For a sheet-metal connector box on a motor we need the seal between the box's open edges and the flat plate behind it. Take the box's centre as datum, x across and y up, in mm.

The edges are bare sheet, 1.52 thick. The side walls' outer faces are at x = ±21, from y = −52 to 42. Above that the box narrows to 38.8 and ends at y = 52. The plate is 48 wide from y = −53 to 44, then 38.8 wide to 52. Four hexagon posts, 7 across flats, stand at (±15, −44) and (±15, 36), and they hold the edges 1.4 off the plate. Screw heads of 8 lie at x = −13.5 and −2, y = ±17, and a cable sleeve of 13 at (−6.5, 0). All of these need a clear way.

Splash-proof, light closing force, 3,000 a year.

Narrow edges of folded sheet are never quite level, and the posts allow only a fixed gap. Solid rubber would need too much force or leak at the low places. Closed-cell foam follows them: 2 mm thick, pressed to 1.4 mm, which is 30 %.

The outline copies the plate but is 46 mm wide, 1 mm inside its edge each side, so no foam shows beyond it. Each side wall then has 2 mm of foam outside it. The narrow tongue at the top follows the box's narrower end.

One window of 37 x 56 mm clears all four screw heads and the cable sleeve, and leaves 1 mm of foam inside the side walls. The posts pass 9 mm holes, since they measure 8.1 mm over their corners. They stand directly on the plate, so the foam cannot change the gap.

It is die-cut from sheet in one stroke.

The model, in OpenSCAD:

```openscad
// Signal gasket.

$fn = 96;

SIGNAL_W = 42;
SIGNAL_H = 104;
SHEET_T = 1.52;
FOLD_GAP = 0.1;
SIGNAL_PLATE_TOP = 44;
SIGNAL_GASKET_T = 2;
SIGNAL_GASKET_W = 46;
SIGNAL_WINDOW = [37, 56];
POST_HOLE = 9;
POSTS = [for (x = [-15, 15], y = [-44, 36]) [x, y]];
TOP_W = SIGNAL_W - 2 * (SHEET_T + FOLD_GAP);
WINDOW_R = 3;
eps = 0.01;

function unit(v) = v / norm(v);
function xy(p) = [p[0], p[1]];

// The arc that rounds corner p between its neighbours a and b.
function corner(a, p, b, r) =
    let (
        u = unit(a - p),
        v = unit(b - p),
        half_angle = acos(u * v) / 2,
        centre = p + unit(u + v) * r / sin(half_angle),
        start = p + u * r / tan(half_angle) - centre,
        from = atan2(start[1], start[0]),
        sweep = sign(cross(p - a, b - p)) * (180 - 2 * half_angle),
        steps = ceil($fn / 4)
    )
    [for (i = [0 : steps])
        let (t = from + sweep * i / steps)
        centre + r * [cos(t), sin(t)]];

// A sketch through the points; the third number rounds that corner.
module outline(points) {
    n = len(points);
    polygon([
        for (i = [0 : n - 1])
            each corner(xy(points[(i + n - 1) % n]), xy(points[i]),
                        xy(points[(i + 1) % n]), points[i][2])
    ]);
}

// The outline behind the box: a tongue closes the narrower top.
function backing(width) =
    let (half = [
        [width / 2, -SIGNAL_H / 2 - 1, 2],
        [width / 2, SIGNAL_PLATE_TOP, 1.2],
        [TOP_W / 2, SIGNAL_PLATE_TOP, 1.2],
        [TOP_W / 2, SIGNAL_H / 2, 1.2]
    ])
    concat(half, [for (i = [len(half) - 1 : -1 : 0])
        [-half[i][0], half[i][1], half[i][2]]]);

difference() {
    linear_extrude(SIGNAL_GASKET_T)
        outline(backing(SIGNAL_GASKET_W));

    translate([0, 0, -eps])
        linear_extrude(SIGNAL_GASKET_T + 2 * eps) {
            offset(r = WINDOW_R)
                square(SIGNAL_WINDOW - 2 * [WINDOW_R, WINDOW_R], center = true);
            for (p = POSTS)
                translate(p)
                    circle(d = POST_HOLE);
        }
}
```
